- Inside a drone's hollow fin, this part ties the two plastic skins together behind the last post, so that a side load at the foot doesn't spread or shear them.
- Datum: y aft from the post's rear face, z above the ground.
- The fin's inside is a slim symmetrical section, 8% thick. At z 44 it runs from y 16 to 108; at z 176, from y −96 to 67.
- The shoe's spigot fills the bottom up to z 38.
- Rainwater runs down inside and leaves through a hole in the shoe, at about y 63.
- Side load at the foot: 58 N when landing in a drift.
- The skins are closed over it from left and right.
- 120 pieces a year.

The skins are weakest where the fin is long and empty, between the shoe and the post. A strip standing across the fin, bonded to both skins, turns the two sheets into a box there.

I rake it forward by 28°, so that one straight piece, 150 mm long, runs from just above the shoe to just behind the post. It follows the fin's own slope, at about 60% of the chord. Its width grows from about 5 mm at the foot to about 10 mm at the top, less a bond line on each side, measured at the narrower face because the skins taper.

It is 4 mm birch plywood, which bonds well and gives the skins a useful edge. The face grain runs along it. Laser cutting follows the curved edges, and varnish keeps water out.

The foot stops 5 mm above the shoe's spigot, so water still reaches the drain.

The model, in FreeCAD:

```python
"""Fin spar. Ties the fin's two skins together from the shoe to the rear post; water drains under its foot

Drawn flat: X across the fin, Y up along the spar from its foot, Z forward through the ply, with 0 at mid-thickness.
The fin's figures below count y from the drone's nose; the post's rear face is at 1620.5 there.
"""

import math
import FreeCAD as App
import Part
from FreeCAD import Vector

GLUE = 0.15  # bond line
SEAM = 0.09  # each half shell stands this far off its parting plane
PLY = 4
HULL_WALL = 1.5
FIN = [(0, 1728), (8, 1692), (24, 1659), (60, 1617), (125, 1562), (175, 1523), (210, 1495), (250, 1464)]
FIN_TE = 1743
FIN_RAKE = 0.304
FIN_THICK = 0.08


def steps(a, b, count):
    return [a + (b - a) * k / (count - 1) for k in range(count)]


def spline(points, parameters):
    curve = Part.BSplineCurve()
    curve.interpolate(Points=points, Parameters=[float(p) for p in parameters])
    return curve


def faired(rows, stretch=lambda s: s):
    """A smooth function through a table: the first column gives the others."""
    knots = [stretch(row[0]) for row in rows]
    curves = [spline([Vector(k, v, 0) for k, v in zip(knots, column)], knots) for column in list(zip(*rows))[1:]]
    return lambda s: [curve.value(stretch(s)).y for curve in curves]


def outline(*runs):
    """A closed wire of splines through the runs of points, with straight lines between them."""
    runs = [[Vector(x, y, 0) for x, y in run] for run in runs]
    edges = []
    for run, following in zip(runs, runs[1:] + runs[:1]):
        edges.append(spline(run, range(len(run))).toShape())
        edges.append(Part.LineSegment(run[-1], following[0]).toShape())
    return Part.Wire(edges)


def spot(place, x=0, y=0, z=0):
    return place.multVec(Vector(x, y, z))


def naca(t, side, camber, thick):
    """A point of the unit four-digit section; t is the root of the chord fraction."""
    f = t * t
    mean = camber * (1 - ((f - 0.4) / (0.4 if f < 0.4 else 0.6)) ** 2)
    return f, mean + side * 5 * thick * (0.2969 * t - 0.126 * f - 0.3516 * f ** 2 + 0.2843 * f ** 3 - 0.1036 * f ** 4)


def foil_point(le, te, t, side, camber, thick, grow, sweep=0):
    (f, h), a, b = naca(t, side, camber, thick), naca(t - 1e-4, side, camber, thick), naca(t + 1e-4, side, camber, thick)
    nv, nw, k = -side * (b[1] - a[1]), side * (b[0] - a[0]), 1 + sweep ** 2
    size = math.sqrt(k * nv ** 2 + nw ** 2)
    return le + f * (te - le) + grow * k * nv / size, h * (te - le) + side * SEAM + grow * nw / size


fin_le = faired(FIN, lambda z: math.sqrt(z + 2))


def fin_side(z, grow):
    """One side of the fin's section. The table gives the outer leading edge."""
    sweep = min(fin_le(z - 0.5)[0] - fin_le(z + 0.5)[0], 1.4)
    le, te = fin_le(z)[0] + HULL_WALL * math.hypot(1, sweep), FIN_TE - FIN_RAKE * z - HULL_WALL
    return [Vector(x, y, z) for y, x in (foil_point(le, te, t, 1, 0, FIN_THICK, grow, sweep) for t in steps(0, 1, 15))]


FIN_SPAR_FOOT, FIN_SPAR_RAKE, FIN_SPAR_L = (1694, 44), 28, 150
FIN_SPAR_AT = App.Placement(Vector(0, *FIN_SPAR_FOOT), App.Rotation(Vector(1, 0, 0), 90 + FIN_SPAR_RAKE))


def fin_room(at):
    """Half the fin's inside width at that point, less the bond line."""
    side = fin_side(at.z, -GLUE)
    return min(a.x + (b.x - a.x) * (at.y - a.y) / (b.y - a.y) for a, b in zip(side, side[1:]) if a.y <= at.y < b.y)


def fin_outline(place, start, end, thickness):
    """The inside of the fin at the narrower face of a plate that stands across it."""
    left = [(min(fin_room(spot(place, 0, s, way * thickness / 2)) for way in (-1, 1)), s) for s in steps(start, end, 7)]
    return Part.Face(outline(left, [(-x, s) for x, s in reversed(left)]))


profile = fin_outline(FIN_SPAR_AT, 0, FIN_SPAR_L, PLY)
spar = profile.extrude(Vector(0, 0, PLY / 2)).fuse(profile.extrude(Vector(0, 0, -PLY / 2))).removeSplitter()

result = spar
Part.show(result)
```
